This is the upright rear member of a robot's turret; a lifting slide runs up and down on its front. Datum: the middle of its bottom edge, on the front face.

- It stands on a floor plate between two side plates whose inner faces are 204 mm to each side. The side plates reach 750 mm above the floor, with holes for M10 at heights 50 to 690, every 160 mm, and for an 8 mm dowel at 610. The floor plate has holes for M10 in the middle and 100 mm to each side, and for 8 mm dowels 50 mm to each side. All these lie 10 mm behind the datum face.
- A top bracket, which carries the lift's motor, is screwed to the top edge on the left, seen from the front: M8 at 150 and 190 mm from the middle and an 8 mm dowel at 170, also 10 mm behind the datum face.
- Two size 35 rails, 34 mm wide and 744 long, run upright 165 mm to each side, from 4 mm above the floor, with M8 screws at 80 pitch.
- The slide's four blocks are 120 mm apart in height. The lifting force, 16.4 kN rated and 37 kN at the drive's peak, acts 150 mm off the middle, so the blocks push the rails sideways.
- An arm pivots 168 mm in front of the wall, at its lowest 65 mm above the floor. It's 120 deep and 146 wide, and leans back through the wall's plane: 24 degrees with the pivot at its lowest, and up to 27 higher up. In an overrun, solid stops hold it only at 30.6 degrees with the pivot at its lowest, or at 29.3 with the pivot 16 mm lower still.
- A rear panel needs four M6 fixings, 115 mm to each side, at heights 195 and 255.
- 200 a year.

The leaning arm decides the outline. With the pivot at its lowest, its rear face crosses the wall's front about 297 mm above the floor, so the wall is open from 280 upward, 264 wide. Two posts of 72 mm remain, and each carries a rail.

A straight sill wouldn't clear an overrun. At 30.6 degrees the arm's rear face crosses the wall's front at 231, which is 49 below the sill, and at 29.3 degrees with the lower pivot at 226, so the arm would strike the wall before it reaches its stops. The sill therefore has a notch in its middle, 170 wide and down to 210, which leaves 16 under the arm and 12 to each side of it. Below the notch the wall is left whole. The rear panel, which stands 60 behind the wall with its top at 445, is still in the way, as the arm crosses it at 366: its designer is asked to end it at 350.

The offset lift makes a couple of 16.4 x 0.15 = 2.46 kN m, and of 37 x 0.15 = 5.55 kN m at the drive's peak. Over 120 mm that is 20.5 kN sideways, and 46 kN at the peak, one way at the upper blocks and the other way at the lower. The rails therefore lie in grooves 2 deep. The grooves are 0.3 wider than the rails: one rail is pushed against its inner shoulder, and the slide lines up the other. That shoulder takes only an inward push on its own rail; friction under the rails' screws is left to hold the rest. Each rail gets half the peak couple, 2.8 kN m. Its ten M8 screws, at 25 kN and a friction of 0.15, hold 3.75 kN each, or 7.5 kN m about the rail's middle. That keeps the rail from turning as a whole, but not from giving way beside a block: each block pushes with 10.3 kN at the rated force and 23 kN at the peak, and the three screws nearest to it hold 11.3. So once the slide has lined the rails up, the gaps beside both must be packed with steel shim strip, glued in. The shoulders then take the push both ways: 23 kN on 112 x 2 mm is 103 N/mm2, which S235 bears.

The plate is 20 mm S235, laser-cut, then milled in the grooves and on the mating edges. That thickness leaves 18 mm of M8 thread under the rails and room for M10 threads in the edges, with 8 mm dowels beside them to keep the frame square. A dowel hole in the top edge at 170 off the middle, where the top bracket has its own, would break into the rail's top screw hole over the last 2 mm of its depth. It therefore stands at 176, which leaves 3 mm between the holes, and the top bracket's designer is asked to move its mate from 170 to 176 as well.

The model is in FreeCAD.

```python
"""Rear wall.

The origin is the middle of the bottom edge on the rear face; y is up, z forward, and the front face lies at z = 20. Seen from the front, x runs to the right.
"""

import FreeCAD as App
import Part
from FreeCAD import Vector

PITCH = {3: 0.5, 4: 0.7, 5: 0.8, 6: 1, 8: 1.25, 10: 1.5, 12: 1.75, 16: 2}  # ISO 261 coarse
DOWEL_PRESS = 0.02  # off the reamed hole that keeps a hardened m6 pin: 0.01 to 0.04 tight


def grid_of(xs, ys):
    return [(x, y) for x in xs for y in ys]


def both(value):
    return -value, value


RAIL_W = 34
RAIL_PITCH = 80
RAIL_SEAT = 2
SEAT_ROOM = 0.3  # a groove is this much wider than its rail or block
PLATE = 20
SIDE_Y = 204
FRAME_TOP = 750
SIDE_DOWEL = 8
WALL_SILL = 280
WALL_GAP = 132
WALL_NOTCH = (85, 210)  # half its width, and its floor: in an overrun the arm leans in here, below the sill
WALL_SCREWS, WALL_FOOT_SCREWS, WALL_DOWEL, WALL_FOOT_DOWELS = range(50, 691, 160), (-100, 0, 100), 610, both(50)
LIFT_RAIL_Y = 165
LIFT_RAIL_L = 744
LIFT_RAIL_Z = 376
RAIL_GROOVE = RAIL_W + SEAT_ROOM
LIFT_GROOVES = (-LIFT_RAIL_Y - SEAT_ROOM / 2, LIFT_RAIL_Y)
TOP_WALL_SCREWS = (-190, -150)
TOP_WALL_DOWEL = -176  # clear of the rail's top screw hole
REAR_PANEL_SCREWS = grid_of(both(115), (195, 255))
X = Vector(1, 0, 0)
Y = Vector(0, 1, 0)
Z = Vector(0, 0, 1)


# A place is a point on a face and the direction that the face looks in.


def on(points, z):
    """Places at the points on a face at height z that looks up."""
    return [(Vector(x, y, z), Z) for x, y in points]


def extruded(corners, height):
    """A plate with an outline of corners (x, y) or (x, y, radius)."""
    points = [Vector(c[0], c[1], 0) for c in corners]
    shape = Part.Face(Part.makePolygon(points + points[:1])).extrude(Vector(0, 0, height))
    for c in corners:
        if len(c) > 2:
            middle = Vector(c[0], c[1], height / 2)
            edges = [e for e in shape.Edges if e.CenterOfMass.distanceToPoint(middle) < 0.001]
            shape = shape.makeFillet(c[2], edges)
    return shape


def mirrored(half):
    """The corners of one side of an outline, and their images across x = 0."""
    return [*half, *[(-c[0], *c[1:]) for c in half[::-1]]]


def drilled(shape, places, d, depth):
    return shape.cut([Part.makeCylinder(d / 2, depth, point, out * -1) for point, out in places])


def tapped(shape, places, size, depth, through=False):
    shape = drilled(shape, places, size, depth)
    if not through:
        shape = drilled(shape, places, size - PITCH[size], depth + 3 * PITCH[size])
    return shape


def doweled(shape, places, d, depth):
    """A blind reamed hole that ends in the drill's point."""
    shape = drilled(shape, places, d, depth)
    return shape.cut([Part.makeCone(d / 2, 0, 0.3 * d, point - out * depth, out * -1) for point, out in places])


def rail_holes(length):
    count = (length - 18) // RAIL_PITCH + 1
    return [(k - (count - 1) / 2) * RAIL_PITCH for k in range(count)]


def edge_places(half, points, z):
    """Places on both edges of a plate, at x = -half and half."""
    return [(Vector(way * half, p, z), X * way) for way in both(1) for p in points]


wall = extruded(mirrored([(SIDE_Y, 0), (SIDE_Y, FRAME_TOP), (WALL_GAP, FRAME_TOP), (WALL_GAP, WALL_SILL, 30), (WALL_NOTCH[0], WALL_SILL, 10), (*WALL_NOTCH, 20)]), PLATE)
wall = wall.cut([Part.makeBox(RAIL_GROOVE, FRAME_TOP, RAIL_SEAT, Vector(x - RAIL_GROOVE / 2, 0, PLATE - RAIL_SEAT)) for x in LIFT_GROOVES])
wall = tapped(wall, on(grid_of(both(LIFT_RAIL_Y), [LIFT_RAIL_Z + z for z in rail_holes(LIFT_RAIL_L)]), PLATE), 8, PLATE, through=True)
wall = tapped(wall, on(REAR_PANEL_SCREWS, PLATE), 6, PLATE, through=True)
wall = tapped(wall, edge_places(SIDE_Y, WALL_SCREWS, PLATE / 2), 10, 23)
wall = tapped(wall, [(Vector(y, 0, PLATE / 2), Y * -1) for y in WALL_FOOT_SCREWS], 10, 23)
wall = tapped(wall, [(Vector(y, FRAME_TOP, PLATE / 2), Y) for y in TOP_WALL_SCREWS], 8, 18)
wall = doweled(wall, edge_places(SIDE_Y, (WALL_DOWEL,), PLATE / 2), SIDE_DOWEL, 16)
wall = doweled(wall, [(Vector(TOP_WALL_DOWEL, FRAME_TOP, PLATE / 2), Y)], SIDE_DOWEL, 12)
wall = doweled(wall, [(Vector(y, 0, PLATE / 2), Y * -1) for y in WALL_FOOT_DOWELS], SIDE_DOWEL - DOWEL_PRESS, 12)

result = wall
Part.show(result)
```
